A child starts and stops a toy stag by sliding a small red stem up or down at its throat, and the stem moves a slide switch inside. From the switch's front face, its lever, 2 × 2 mm, stands 2.7 mm forward and travels 3 mm; the throat's wall lies about 4.0 to 5.6 mm ahead of that face and has a slot 3.6 mm wide and 7 mm high, centred on the travel. The stem must not come out through the slot, the slot must not show the inside at either end of the travel, and the two body halves close round it from the sides; 200,000 are needed a year.

The stem needs a grip outside, a stop inside and a hold on the lever, and one small ABS moulding gives all three. Its red is in the resin.

A flange behind the wall does two jobs. To cover a 7 mm slot over 3 mm of travel it must be at least 10 mm high; it is 12 mm high, 5 mm wide and 1 mm thick. Being larger than the slot, it also keeps the stem in, so no fastener is needed once the body closes.

The grip is 3 × 3 mm, with 0.3 mm free on each side in the slot, and stands about 4 mm proud of the throat. It tapers slightly and its end is rounded.

At the back, a cup 4.2 mm square fits over the lever with a 2.1 mm hole. It ends 0.2 mm from the switch. If the stem slides forward until the flange meets the wall, about 1 mm, the cup still holds the lever.

The mould parts at the front of the flange, and its core forms the cup.

CAD program (FreeCAD, mm):

```python
"""Switch stem. Z points forward from the flange's front face, 3 mm ahead of the switch's, and Y points up. The flange covers the slot; the cup behind it sits on the switch's lever, and the throat keeps it there."""

import math
import FreeCAD as App
import Part
from FreeCAD import Vector

DRAFT = 0.7  # degrees, of the grip
PLAY = 0.1  # of the lever in the cup's hole, both sides together
STEM_TIP = -63.8  # along the toy, toward its tail, like STEM_FLANGE_X; the switch's front face is at -54
STEM_SIZE = 3
STEM_FLANGE_X = -57
STEM_FLANGE = (5, 12, 1)
STEM_CUP = (4.2, 1.8)
SWITCH_LEVER = (2, 2.7)


def slant(z0, z1, draft=DRAFT):
    return abs(z1 - z0) * math.tan(math.radians(draft))


def square(size, z):
    h = size / 2
    return Part.makePolygon([Vector(-h, -h, z), Vector(h, -h, z), Vector(h, h, z), Vector(-h, h, z), Vector(-h, -h, z)])


def box_behind(x, y, depth):
    return Part.makeBox(x, y, depth, Vector(-x / 2, -y / 2, -depth))


(wide, high, thick), (cup, deep) = STEM_FLANGE, STEM_CUP
length = STEM_FLANGE_X - STEM_TIP
hole = SWITCH_LEVER[0] + PLAY

stem = Part.makeLoft([square(STEM_SIZE, 0), square(STEM_SIZE - 2 * slant(0, length), length)], True, True)
stem = stem.makeFillet(0.3, [e for e in stem.Edges if e.CenterOfMass.z > length - 0.01])
stem = stem.fuse([box_behind(wide, high, thick), box_behind(cup, cup, thick + deep)]).removeSplitter()
stem = stem.cut(box_behind(hole, hole, thick + deep)).removeSplitter()

result = stem
Part.show(result)
```
